A bag's vent filter, 36 mm in diameter, stays dry inside a small heated clamshell that opens sideways when two ears are pinched. This is its left half; the halves part on a plane through the filter's upright axis. At mid-height, 43 mm behind the axis, the right half has a hinge leaf about 2.7 mm thick for a 3 mm grooved pin, which must sit tight in the left half; a second such leaf lies 10.5 mm higher. A 6 × 3 mm magnet faces its partner 29 mm in front of the axis. A heating foil 0.6 mm thick, at 55 °C, lies round the filter. Its cord enters through the right half, and the wires for the left half cross inside, beside the hinge. Tubes of up to 12 mm leave above and below. The closed shell stands in a 26.3 mm socket whose rim lies 19 mm below mid-height. Opening should take under 40 N; 400 a year.

Ribs, hinge and magnet seat all belong to one thin shell, so it is injection moulded in flame-retardant ABS with 2 mm walls. The pin's hole is drilled afterwards.

Two ribs form a 37.6 mm seat for filter and foil, and leave air behind them that slows the loss of heat. A 13 mm passage at top and bottom takes the tubes. The 26 mm neck drops into the socket, and a 31 mm collar rests on its rim.

At the back, two hinge leaves with a gap of 3.9 mm enclose the right half's lower leaf with play. Their 3 mm holes grip the pin. The ear reaches 21 mm behind the pin, and the two ears meet after 67° of opening, which serves as the stop. The magnet sits 72 mm from the pin; a pull of 10 N there needs 10 × 72 / 21 = 34 N at the very ends of the ears. A fingertip presses some 6 mm further in, where it takes 10 × 72 / 15 = 48 N, 8 N too much. So this half's magnet must be glued in 1 mm below the parting plane: across that gap the pull falls below 8 N, and 8 × 72 / 15 = 38 N.

Walls lean by 2° for the mould, and the leaves taper toward the knuckle. A side boss matches the right half's, but no cord enters here. A 6 mm hole like the one there would stay open and let warm air out, so the boss's 2 mm wall closes its end.

The model, in build123d:

```python
"""Left heater shell. Origin on the filter's axis, 72 mm below mid-height; +Y points to the back, +X to the right half."""

import functools
import math
from build123d import *

UP = (Align.CENTER, Align.CENTER, Align.MIN)
DOWN = (Align.CENTER, Align.CENTER, Align.MAX)
SIDES = (-1, 1)
HEATER = dict(x=28, nose=-40, tail=35, band=(66, 78), cone=15, apex=10, collar=(31, 53, 99), neck=(26, 44), bore=13, wall=2, draft=2, filter_d=36, seat=37.6,
              boss=(13, 36, 27, 72), pivot=(43, 13, 3), lug=3, ear=(14, 38, 64, 84), gusset=56, magnet_y=-29, boot=8, lift=15)
HEATER_R = dict(wall=1, rib=0.5)  # inside corners between walls, and at the roots of ribs, lugs and bosses
LUG_ROOT = dict(thick=(3.8, 3.5), gap=0.4)  # at the joint and at the ear; its gap to the other half's knuckle
MAGNET_BOSS = dict(outside=(4.2, 4.45), inside=(3.07, 2.8))  # radii at its mouth and at its root


def top(z):
    return Plane.XY.offset(z)


def facing(way, x, points):
    """Places on a face that looks along +X (way 1) or -X (way -1), given as (y, z)."""
    return [Pos(x, y, z) * Rot(0, 90 * way, 0) for y, z in points]


def bore(places, d, depth):
    with Locations(*places):
        Cylinder(d / 2, depth, align=DOWN, mode=Mode.SUBTRACT)


def round_piece(profile):
    """A solid of revolution about Z from (radius, z) corners."""
    with BuildPart() as piece:
        with BuildSketch(Plane.XZ):
            Polygon(*profile, align=None)
        revolve(axis=Axis.Z)
    return piece.part


def slice_off(point, normal, inset=0.0):
    """Takes away what lies beyond a plane, or beyond the plane so far inside it."""
    split(bisect_by=Plane(point, z_dir=normal).offset(-inset), keep=Keep.BOTTOM)


def tapered(start, end):
    """A ruled body between two sketches that stand in place."""
    with BuildPart() as body:
        loft([start, end], ruled=True)
    return body.part


def blend_in(body, boss, r, floor):
    """Adds a boss to a body that is being built, and rounds its root."""
    before = body.part
    add(boss)
    fillet(new_edges(before, boss, combined=body.part).filter_by(lambda e: e.center().Z > floor + 0.5), r)


@functools.cache
def heater_body(inset=0.0):
    """The right half of the clamshell as a solid, or the hollow so far inside it; it parts on x = 0."""
    h, (low, high), wall = HEATER, HEATER["band"], HEATER["wall"]
    (collar, collar_low, collar_z), (neck, neck_z), (boss, boss_x, *boss_at) = h["collar"], h["neck"], h["boss"]
    draft, apex = math.tan(math.radians(h["draft"])), h["apex"] - wall
    band = (h["x"] - wall, h["nose"] + wall, h["tail"] - wall)
    with BuildPart() as hull:
        for z, (x, front, back) in ((low + wall / 2 - h["cone"] + 3, (apex, -apex, apex)), (low + wall / 2, band), (high - wall / 2, band), (high - wall / 2 + h["cone"], (apex, -apex, apex))):
            with BuildSketch(top(z)):
                Polygon((-5, front - 5 * draft), (x, front + x * draft), (x, back - x * draft), (-5, back + 5 * draft), align=None)
        loft(ruled=True)
        if inset < wall:
            offset(amount=wall - inset, kind=Kind.ARC)
        else:
            fillet(hull.edges(), HEATER_R["wall"])
    with BuildPart() as stem:
        add(round_piece([(0, neck_z - 1), (neck / 2 - inset, neck_z - 1), (neck / 2 - inset, collar_low + inset), (collar / 2 - inset, collar_low + inset), (collar / 2 - inset, collar_z + 1), (0, collar_z + 1)]))
        slice_off((0, 0, collar_z), (draft, 0, 1), inset)
        slice_off((0, 0, neck_z), (draft, 0, -1), inset)
        if inset == wall:
            fillet([e for face in stem.faces().filter_by(GeomType.PLANE) for e in face.outer_wire().edges()], HEATER_R["wall"])
    with BuildPart() as side_boss:
        with Locations(*facing(1, h["x"] - 6, [boss_at])):
            Cone(boss / 2 - inset, boss / 2 - inset - 0.25, boss_x - h["x"] + 6 - inset, align=UP)
        if inset == wall:
            fillet(side_boss.edges().sort_by(Axis.X)[-1], HEATER_R["rib"])
    with BuildPart() as body:
        add([hull.part, stem.part, side_boss.part])
        split(bisect_by=Plane.YZ, keep=Keep.TOP)
    return body.part


def lug_line():
    """Seen from above: the line from the knuckle's front to the ear's, along which the lugs' draft turns round."""
    pivot_y, knuckle, _ = HEATER["pivot"]
    return (0, pivot_y - knuckle / 2 - LUG_ROOT["gap"]), HEATER["ear"][:2]


def lug_prism(z, start, end, outline):
    """A plate at height z, whose thickness runs from one (x, thickness) to another."""
    with BuildPart() as prism:
        with BuildSketch(Plane.XZ):
            Polygon(*[(x, z + k * t / 2) for k, (x, t) in ((-1, start), (-1, end), (1, end), (1, start))], align=None)
        extrude(amount=-HEATER["gusset"])
        extrude(outline, amount=z + HEATER["lug"], dir=(0, 0, 1), mode=Mode.INTERSECT)
    return prism.part


def hinge_lug(z):
    """One leaf of the clamshell's hinge, drafted from the ear toward its knuckle."""
    h, (pivot_y, knuckle, _) = HEATER, HEATER["pivot"]
    (front, ear), reach = lug_line(), h["ear"][0] + h["wall"]
    with BuildSketch() as outline:
        with Locations((0, pivot_y)):
            Circle(knuckle / 2)
        Polygon(front, ear, (reach, ear[1]), (reach, h["gusset"]), (0, pivot_y + knuckle / 2), align=None)
    return lug_prism(z, (-knuckle / 2, h["lug"] - 0.4), (ear[0], h["lug"]), outline.sketch)


def lug_root(z):
    """Joins a leaf to the shell's tail, and is drafted the same way as the tail."""
    h = HEATER
    (front, ear), reach = lug_line(), h["ear"][0] + h["wall"]
    with BuildSketch() as outline:
        Polygon((0, h["tail"] - 1), (reach, h["tail"] - 1), (reach, ear[1]), ear, front, align=None)
    return lug_prism(z, *zip((0, reach), LUG_ROOT["thick"]), outline.sketch)


def heater_moulding(way):
    """One half of the clamshell round the bag's vent filter; way 1 is the right one, whose lower lug lies between the left one's two."""
    h, middle, wall = HEATER, sum(HEATER["band"]) / 2, HEATER["wall"]
    (ear_x, ear_front, ear_back, ear_z), (_, boss_x, *boss_at) = h["ear"], h["boss"]
    floor, r = h["x"] - wall, HEATER_R["rib"]
    plate = lambda x, z, length, thick: Plane.YZ.offset(x) * Pos(0, z) * Face.make_rect(length, thick)
    ribs = [tapered(plate(0, z, h["seat"] + 4, 1.1), plate(floor + 0.3, z, h["seat"] + 5, 1.6)) for z in (middle - 3, middle + 3)]
    with BuildPart() as inside:
        add(ribs)
        Cylinder(h["seat"] / 2, 100, align=UP, mode=Mode.SUBTRACT)
    with BuildPart() as magnet_boss:
        (rim, root), (mouth, bottom) = MAGNET_BOSS.values()
        with BuildSketch(Plane.XY.shift_origin((0, h["magnet_y"], 0)).offset(middle)):
            with BuildLine():
                Polyline((floor - r, root), (0, rim), (0, mouth), (floor, bottom), (floor + r, bottom), (floor + r, root + r), (floor, root + r))
                RadiusArc((floor, root + r), (floor - r, root), r)
            make_face()
        revolve(axis=Axis((0, h["magnet_y"], middle), (1, 0, 0)))
    on_tail = [middle] if way > 0 else [middle + k * (h["lug"] + 0.3) for k in SIDES]
    with BuildPart() as hinge:
        with BuildSketch(Plane.YZ.offset(ear_x)) as ear:
            Polygon((ear_front, h["band"][0]), (ear_back, h["band"][0]), (ear_back, ear_z), (ear_front, ear_z), align=None)
            fillet(ear.vertices().group_by(Axis.X)[-1], 6)
        extrude(amount=wall)
        add([hinge_lug(z) for z in on_tail + [ear_z - h["lug"] / 2] * (way > 0)])
        fillet(hinge.edges().filter_by(Axis.Y).filter_by(lambda e: abs(e.center().X - ear_x) < 0.01 and h["band"][0] + 0.5 < e.center().Z < ear_z - 0.5), r)
        add([lug_root(z) for z in on_tail])
    with BuildPart() as half:
        add(heater_body())
        add(heater_body(wall), mode=Mode.SUBTRACT)
        bare = half.part
        add(inside.part)
        fillet(new_edges(bare, inside.part, combined=half.part).filter_by(lambda e: e.length > h["seat"]), r)
        blend_in(half, hinge.part, r, 0)
        add(magnet_boss.part)
        bore([Pos(0, 0, 120)], h["bore"], 120)
        if way > 0:  # the cord enters through the right half only
            bore(facing(1, boss_x, [boss_at]), 6, wall)
        if way < 0:
            mirror(about=Plane.YZ, mode=Mode.REPLACE)
    return half.part


way = -1

(pivot_y, _, pin), ear_z = HEATER["pivot"], HEATER["ear"][3]
with BuildPart() as half:
    add(heater_moulding(way))
    bore([Pos(0, pivot_y, ear_z)], pin + 0.2 * (way > 0), ear_z)

result = half.part
```
